Please design the motor shaft of a robot's shoulder joint. It carries the following, in mm rearward from the front face of the reducer's wave generator:

- 0 to 7: wave generator, bore 16
- 12 to 17: ball bearing, bore 17
- 20.5 to 34.5: magnet rotor, bore 19.5, to be bonded
- 38 to 43: ball bearing, bore 17
- 45 to 53: brake disc hub, bore 16
- 54.5 to 56.5: encoder ring, bore 16.07, to be bonded

Another encoder ring, which belongs to the output, begins at 56.9. A cable tube of 12.96 mm diameter runs through the middle and turns a hundred times slower, so the two must not touch.

Peak torque is 1 N m, reducer losses included, speed 3,000 rpm. The wave generator and the brake hub must not slip, and there is no room for keys. The joint is sealed and greased. Each robot has four, so we need 440 a year.

The cable tube and the hub bores leave little metal. A 14 mm bore clears the tube by 0.5 mm all round, and the wall under the hubs is then only 1 mm.

Torque is no problem for it: 1 N m makes about 3 MPa of shear. The press fits are what load it. The hub seats are 16.03 mm for a 16 mm bore. If the thin wall took all of that, it would see 210,000 x 0.03 / 16 = 394 MPa. Mild steel would yield, so the shaft is 42CrMo4, quenched and tempered, which holds to at least 750 MPa. Soft-annealed bar won't do: it yields at about 400 MPa.

It is turned, then journals and hub seats are ground in line, because the fits are hundredths of a millimetre. The bearing journals are 17.012 mm. They are larger than the hub seats, so the bearings slide over these freely, and each hub is pressed up to a shoulder.

A 19.46 mm collar between the bearings carries the rotor with 0.02 mm of adhesive all round. It ends 0.1 mm short of the rear bearing, so the bearings can't be jammed against each other. Total length is 56.5 mm.

CAD program (OpenSCAD, mm):

```openscad
// Large motor shaft. The wave generator's front face is at z = -14, and rearward is -z.

$fn = 96;

STACK = 14;
FLANGE_Z = -23;
FLANGE_T = 8;
STATOR_Z = -34.5;
SHAFT_D = 17;
SHAFT_BORE = 14;
SHAFT_SEAT = 19.5;
JOURNAL = SHAFT_D + 0.012;
SHAFT_END = 16;
WAVE_Z = [-21, -14];
HUB_SEAT = SHAFT_END + 0.03;  // wave generator and brake disc are pressed on up to a shoulder: 6 N m at the least interference
CARRIER_T = 4;
CARRIER_SPIGOT = 2;
BRAKE_L = 10;

BACK_Z = STATOR_Z - STACK - 5.5;  // z of the housing's rear face
BRAKE_Z = -CARRIER_T;
BEARING_Z = FLANGE_Z - FLANGE_T;

// z of the front end, the two ends of each journal, and the rear end
front = WAVE_Z[1];
wave = WAVE_Z[0];
collar = BEARING_Z;
shoulder = BACK_Z + CARRIER_SPIGOT + 0.1;
disc = BACK_Z + BRAKE_Z - 1;
rear = BACK_Z + BRAKE_Z - BRAKE_L - 2.5;

lead = 0.3;

// Revolves an outline of [diameter, z].
module spin(steps) {
    rotate_extrude()
        polygon([for (s = steps) [s[0] / 2, s[1]]]);
}

spin([
    [SHAFT_BORE, front],
    [HUB_SEAT - 2 * lead, front],
    [HUB_SEAT, front - lead],
    [HUB_SEAT, wave],
    [JOURNAL, wave],
    [JOURNAL, collar],
    [SHAFT_SEAT - 0.64, collar],
    [SHAFT_SEAT - 0.04, collar - 0.3],
    [SHAFT_SEAT - 0.04, shoulder],
    [JOURNAL, shoulder],
    [JOURNAL, disc],
    [HUB_SEAT, disc],
    [HUB_SEAT, rear + lead],
    [HUB_SEAT - 2 * lead, rear],
    [SHAFT_BORE, rear]
]);
```
